A split clamp on a prosthetic leg has metal lugs that would snag trousers and foam covers. We need a smooth cover for them, 1,500 a year.

Measured from the middle of the clamp's lower mouth, the covered part is 16 mm high. It is round, 37.8 mm across, with a square lug at the front: 26.4 mm wide, reaching 24.5 mm ahead, 2.5 mm corners and 6 mm roots.

The clamp screw crosses the lug 20.2 mm ahead and 10.5 mm up. Its head, 8.5 mm across, ends 14.8 mm to the left of the middle, seen from the front; its tip stops inside the lug on the right. A fitter turns it with a straight key.

The cover goes on from below before the screw does, and must then stay on by itself. The lugs close by up to 1 mm. No load, but sweat, rain and knocks.

As a cover that only meets knocks and sweat, this can be moulded nylon with a 1.5 mm wall. Its inside follows the lug's outline with 0.15 mm of play at the top, so it lies close yet leaves the clamp free to shut. A draft of half a degree widens it towards the bottom, which frees it from the mould.

It needs no clip. The hole on the left is 9.2 mm, and the screw's head sits in it, so the ring cannot drop until the screw is out. The square lug keeps it from turning. The head ends about level with the ring's surface. A 5 mm hole on the right faces the screw's tip. Two side cores form both holes on one axis.

The ring is 16 mm high like the lug, and its outer edges have a 0.7 mm radius so that cloth slides over them. A shallow dip marks the front of its upper edge.

The model, in build123d:

```python
"""Clamp ring."""

from math import radians, tan
from build123d import *

REACH = 70  # length of the cuts for dip and holes, well past the ring's wall
BAND_D = 37.8  # the milled band under the ring
LUG_W = 26.4
LUG_FRONT = 24.5
LUG_H = 16
LUG_R = (6, 2.5)
CLAMP_AT = (-20.2, 10.5)
CLAMP_SEAT = -9.8
RING_WALL, RING_PLAY, RING_EDGE, RING_DRAFT = 1.5, 0.15, 0.7, 0.5
RING_DIP = (9, 0.6)  # width and depth of the dip in its upper edge, at the front
RING_HOLES = {-1: 9.2, 1: 5}  # side: diameter; for the screw's head, and facing its tip


def lug_outline(grow=0):
    """The sleeve's lower end with its lug, or an outline parallel to it."""
    with BuildSketch() as sketch:
        Circle(BAND_D / 2 + grow)
        Rectangle(LUG_W + 2 * grow, LUG_FRONT + grow, align=(Align.CENTER, Align.MAX))
        fillet(sketch.vertices().group_by(Axis.Y)[1], LUG_R[0] - grow)
        fillet(sketch.vertices().group_by(Axis.Y)[0], LUG_R[1] + grow)
    return sketch.sketch


def ring_room(grow=0):
    """The drafted inside of the ring, or a body parallel to it."""
    with BuildPart() as part:
        loft([Pos(0, 0, z) * lug_outline(RING_PLAY + grow + (LUG_H - z) * tan(radians(RING_DRAFT))) for z in (0, LUG_H)], ruled=True)
    return part.part


def ring_blank():
    """The black cover round the clamp, before its holes."""
    with BuildPart() as part:
        add(ring_room(RING_WALL))
        fillet(part.edges().group_by(Axis.Z)[0] + part.edges().group_by(Axis.Z)[-1], RING_EDGE)
        add(ring_room(), mode=Mode.SUBTRACT)
        with BuildSketch(Plane.XZ), Locations((0, LUG_H)):
            Ellipse(RING_DIP[0] / 2, RING_DIP[1])
        extrude(amount=REACH, mode=Mode.SUBTRACT)
    return part.part


def ring_hole(side):
    with BuildPart() as part:
        with BuildSketch(Plane.YZ.offset(-side * CLAMP_SEAT)), Locations(CLAMP_AT):
            Circle(RING_HOLES[side] / 2)
        extrude(amount=side * REACH)
    return part.part


with BuildPart() as part:
    add(ring_blank())
    add([ring_hole(side) for side in RING_HOLES], mode=Mode.SUBTRACT)

result = part.part
```
